In the middle finger of a prosthetic hand, the outer joint must fold about as far as the knuckle does, with no motor of its own. This part ties the two together.

Origin at the knuckle pin, x toward the fingertip, z toward the back of the hand, finger straight. The middle joint's pin is at x 40. Both pins are 4 mm. The fixed knuckle lug holds a 2 mm pin at (5.75, 4.82). The outer segment carries a 3 mm sleeve at (43.52, -6.62), which turns with it round the middle pin.

The part passes over the knuckle pin and under the middle one, while the knuckle goes from 12° backward to 80° closed. It runs in a 2.5 mm slit in the lug and between two plates 4 mm apart.

A knock on the fingertip pulls it with 214 N. Ten a year.

The two pivots fix the length: 37.78 mm along and 11.44 mm down make 39.47 mm between centres. The pull runs straight through, so a flat bar will do. I cut it by laser from 2 mm aluminium, which leaves 0.5 mm in the lug's slit, and ream both eyes.

The eyes differ because the pins do: 2.03 mm for the lug's pin and 3.03 mm for the sleeve. Their outer radii are 2.2 and 2.8 mm. The smaller eye is the weaker, at 214 N / 4.74 mm² = 45 MPa.

The waist is set by the middle pin. With the knuckle fully back, the link's centre line passes 4.25 mm from that pin's centre. A bar as wide as the larger eye would run 0.55 mm into the pin. So I neck the link to 3.2 mm between the eyes, which leaves 0.65 mm clear and still carries the knock at 33 MPa.

The model, in FreeCAD:

```python
"""Long coupling link, lying flat: the origin is the centre of the lug pin's eye, x runs along the link to the sleeve's eye, and z is its thickness."""

import math
import FreeCAD as App
import Part
from FreeCAD import Vector

EASY = 0.03
DOWEL = 2
LONG_FIRST = 40
ANCHOR = (7.5, 40)  # the coupling link's pin in the lug: radius and angle from the knuckle
TIP_CRANK = (7.5, -62)  # its pin in the tip plates
LINK_SHEET = 2
LINK_END = 2.2
LINK_WAIST = 1.6
BUSH, BUSH_END = 3, 2.8  # a sleeve keeps the tip plates apart, and the coupling link runs on it


def polar(radius, angle):
    return Vector(radius * math.cos(math.radians(angle)), radius * math.sin(math.radians(angle)), 0)


def heading(vector):
    return math.degrees(math.atan2(vector.y, vector.x))


def outline(*circles):
    """The face inside a band that runs anticlockwise round circles (x, y, radius); it passes a negative radius on the other side."""
    spans = []
    for a, b in zip(circles, circles[1:] + circles[:1]):
        start, end = Vector(a[0], a[1], 0), Vector(b[0], b[1], 0)
        step = end - start
        out = heading(step) - math.degrees(math.acos((a[2] - b[2]) / step.Length))
        spans.append((start + polar(a[2], out), end + polar(b[2], out), out))
    edges = []
    for (start, end, out), (onward, _, next_out), (x, y, radius) in zip(spans, spans[1:] + spans[:1], circles[1:] + circles[:1]):
        edges.append(Part.LineSegment(start, end).toShape())
        if (onward - end).Length > 1e-6:
            turn = (next_out - out) % 360
            if radius < 0:
                turn -= 360
            middle = Vector(x, y, 0) + polar(radius, out + turn / 2)
            edges.append(Part.Arc(end, middle, onward).toShape())
    return Part.Face(Part.Wire(edges))


def coupling_length(length):
    return round((Vector(length, 0, 0) + polar(*TIP_CRANK) - polar(*ANCHOR)).Length, 2)


def link(circles, length, thickness, holes=(DOWEL + EASY, DOWEL + EASY)):
    """A flat bar with an eye at each end."""
    bar = outline(*circles).extrude(Vector(0, 0, thickness))
    for x, hole in zip((0, length), holes):
        bar = bar.cut(Part.makeCylinder(hole / 2, thickness + 2, Vector(x, 0, -1)))
    return bar


length = LONG_FIRST

span, y = coupling_length(length), LINK_WAIST + 6

result = link([(0, 0, LINK_END), (4, -y, -6), (span - 4.8, -y, -6), (span, 0, BUSH_END), (span - 4.8, y, -6), (4, y, -6)], span, LINK_SHEET, (DOWEL + EASY, BUSH + EASY))
Part.show(result)
```
